Each end of a servo motor's stator stack needs a part that keeps the winding off the steel and guides the wire as a needle winds it.

- Stack: 100 mm outside, 62.5 mm bore, twelve teeth 8 mm wide. Slots open 3 mm at the bore and end 44 mm from the axis, measured along the tooth.
- Six 2.1 mm holes in the stack's face on a 93 mm circle, on every second tooth.
- Each tooth carries 36 turns of 0.95 mm wire. The coil builds up to 6 mm thick at its outer end.
- At one end of the stack a 1.6 mm lead runs outward from a coil, over the middle of its tooth.
- Slot liners 0.25 mm thick stand 3 mm out of the stack, and the wire must not crush them.
- One end passes through a 99 mm shoulder. Other parts stand 12 mm from the stack over the teeth.
- 220 V, winding heat, varnish.
- 40,000 a year.

The part must insulate, resist flame and carry fine walls, so it is injection moulded in PBT-GF30 V0, parted at the face that lies on the stack.

A 1.5 mm plate repeats the stack's slots. It is 97 mm across, so it passes the 99 mm shoulder. On each tooth a crown rises to 3.5 mm with 1 mm corner radii. The wire turns over the crown, 0.5 mm above the edge of the liner. The crowns are cored from below to keep the walls near 1.5 mm.

Fences 1.3 mm thick at the inner and outer end of each tooth stop the coil from sliding off. They rise to 9.5 mm, level with the thickest part of the coil and within the 12 mm of room. The outer fence has a 3.5 mm gap in the middle, which lets the 1.6 mm lead out over the crown; all teeth have it, so one part serves both ends.

Six pegs, 1.8 mm across and 2.5 mm long, place the part until winding and varnish hold it.

The part in build123d (millimetres):

```python
"""End insulator."""

from math import cos, radians, sin, tan
from build123d import *

DRAFT_IN = 3
STATOR_BORE = 62.5
SLOTS, TOOTH_W, SLOT_MOUTH, SLOT_OPENING, SLOT_BOTTOM, SLOT_R = 12, 8, 32.7, 3, 44, 0.8
PEG_PCD = 93
PEG_D = 1.8
PEG_L = 2.5
PEGS = 6
INSULATOR_D, INSULATOR_T, INSULATOR_H, FENCE_T, FENCE_W, FENCE_GAP = 97, 1.5, 9.5, 1.3, 14, 3.5
CROWN_H = 3.5
CROWN_R = 1
SLOT_ANGLE = 360 / SLOTS


def polar(r, angle):
    return r * cos(radians(angle)), r * sin(radians(angle))


def turn(point, angle):
    c, s = polar(1, angle)
    return point[0] * c - point[1] * s, point[0] * s + point[1] * c


def lean(height, angle=DRAFT_IN):
    return height * tan(radians(angle))


def outline(corners, plane=Plane.XY):
    """A sketch through corners (u, v) or (u, v, radius)."""
    with BuildSketch(plane) as sketch:
        with BuildLine():
            Polyline(*[c[:2] for c in corners], close=True)
        make_face()
        for u, v, radius in (c for c in corners if len(c) == 3):
            fillet(sketch.vertices().sort_by_distance((u, v, 0))[0], radius)
    return sketch.sketch


def slot_wall(inset=0):
    """Half of a slot's wall, with the slot along X: its lip, the two corners on the tooth, and the middle of its bottom."""
    half, flank, mouth, bottom = SLOT_ANGLE / 2, TOOTH_W / 2 + inset, SLOT_MOUTH + inset, SLOT_BOTTOM - inset
    return [(mouth, SLOT_OPENING / 2), (mouth, lean(mouth, half) - flank / cos(radians(half))), turn((bottom, -flank), half), (bottom / cos(radians(half)), 0)]


def mirrored(half):
    return half + [(c[0], -c[1], *c[2:]) for c in half[-2::-1]]


def slot_corners():
    lip, *wall = slot_wall()
    return mirrored([(STATOR_BORE / 2 - 1.5, SLOT_OPENING / 2), lip, *[(*c, SLOT_R) for c in wall]])


def slotted_ring(outside, bore):
    with BuildSketch() as ring:
        Circle(outside / 2)
        Circle(bore / 2, mode=Mode.SUBTRACT)
        with PolarLocations(0, SLOTS, SLOT_ANGLE / 2):
            add(outline(slot_corners()), mode=Mode.SUBTRACT)
    return ring.sketch


CROWN_SPAN = (STATOR_BORE / 2 + FENCE_T / 2, SLOT_BOTTOM + FENCE_T / 2)  # from fence to fence


def crown_cores():
    """The crowns are cored from below."""
    with BuildSketch() as cores:
        with PolarLocations(sum(CROWN_SPAN) / 2, SLOTS):
            RectangleRounded(CROWN_SPAN[1] - CROWN_SPAN[0] - 2 * INSULATOR_T, TOOTH_W - 2 * INSULATOR_T, 0.8)
    return cores.sketch


bore = STATOR_BORE + 0.3
with BuildPart() as insulator:
    extrude(slotted_ring(INSULATOR_D, bore), amount=INSULATOR_T, dir=(0, 0, 1))
    crown = [(-TOOTH_W / 2, INSULATOR_T), (TOOTH_W / 2, INSULATOR_T), (TOOTH_W / 2, CROWN_H, CROWN_R), (-TOOTH_W / 2, CROWN_H, CROWN_R)]
    for angle in range(0, 360, 360 // SLOTS):
        extrude(outline(crown, Plane.YZ.rotated((0, 0, angle)).offset(CROWN_SPAN[0])), amount=CROWN_SPAN[1] - CROWN_SPAN[0], dir=polar(1, angle))
    extrude(crown_cores(), amount=CROWN_H - INSULATOR_T, taper=2, mode=Mode.SUBTRACT)
    with BuildSketch(Plane.XY.offset(INSULATOR_T)):  # fences that keep each coil on its tooth
        with PolarLocations(SLOT_BOTTOM + FENCE_T / 2 + 0.1, SLOTS):
            with GridLocations(0, (FENCE_W + FENCE_GAP) / 2, 1, 2):
                Rectangle(FENCE_T, (FENCE_W - FENCE_GAP) / 2)
        with PolarLocations((bore + FENCE_T) / 2 + 0.05, SLOTS):
            Rectangle(FENCE_T, TOOTH_W - 0.4)
    extrude(amount=INSULATOR_H - INSULATOR_T, taper=1)
    with BuildSketch():
        with PolarLocations(PEG_PCD / 2, PEGS):
            Circle(PEG_D / 2)
    extrude(amount=-PEG_L, taper=1)

result = insulator.part
```
